A router's bed rests on cross-legs, and each end leg has two of these upright plates, one at the front and one at the rear, 88 mm apart inside. Measured from the leg's centreline and the underside of the bed, the plate carries two bed tubes that span 445 to 645 mm on each side with 20 mm corner radii, and it takes in two foot pads, 25 mm thick, whose undersides lie 280 mm down and which span 428 to 701 mm on each side, with the feet at 636 mm; a 6 mm floor sheet lies between the pads, its underside level with their tops, and a 6 mm side sheet closes each end outside the pads. One foot can see 6 kN, shared by the two plates, in a dry, dusty workshop, and we need 600 plates a year.

The plate has to bring each tube's load to a foot that stands 91 mm outboard of the tube's middle. I cut it from 6 mm S235, which welds to everything around it. With 3 kN per plate the moment is 273 N m; it runs on across the middle, where the plate is only 255 mm deep, and gives 4.2 MPa there, so stiffness and welding set the thickness, not strength.

The outline follows the neighbours. The top edge ends at 620 mm, still on the tube's flat, since the corner radius begins at 625 mm. From there the side slopes out to 707 mm at 195 mm down, then drops straight, which covers the pad and the 6 mm side sheet. Between the pads the lower edge rises 25 mm and ends flush with the floor sheet's underside, leaving a straight edge to weld.

All of it is one flat laser-cut profile without holes. It is symmetrical, so front and rear plates are the same.

The model, in CadQuery:

```python
"""Leg plate."""

import cadquery as cq

LEG_T = 6
LEG_H, LEG_TOP, LEG_HALF, LEG_KNEE, LEG_ARCH = 280, 620, 707, 195, 428
FOOT_PAD_T = 25


def make_leg_plate():
    half = [(LEG_ARCH, FOOT_PAD_T - LEG_H), (LEG_ARCH, -LEG_H), (LEG_HALF, -LEG_H), (LEG_HALF, -LEG_KNEE), (LEG_TOP, 0)]
    return (
        cq.Workplane("XZ")
        .polyline(half + [(-x, z) for x, z in reversed(half)])
        .close()
        .extrude(LEG_T / 2, both=True)
    )


result = make_leg_plate()
```
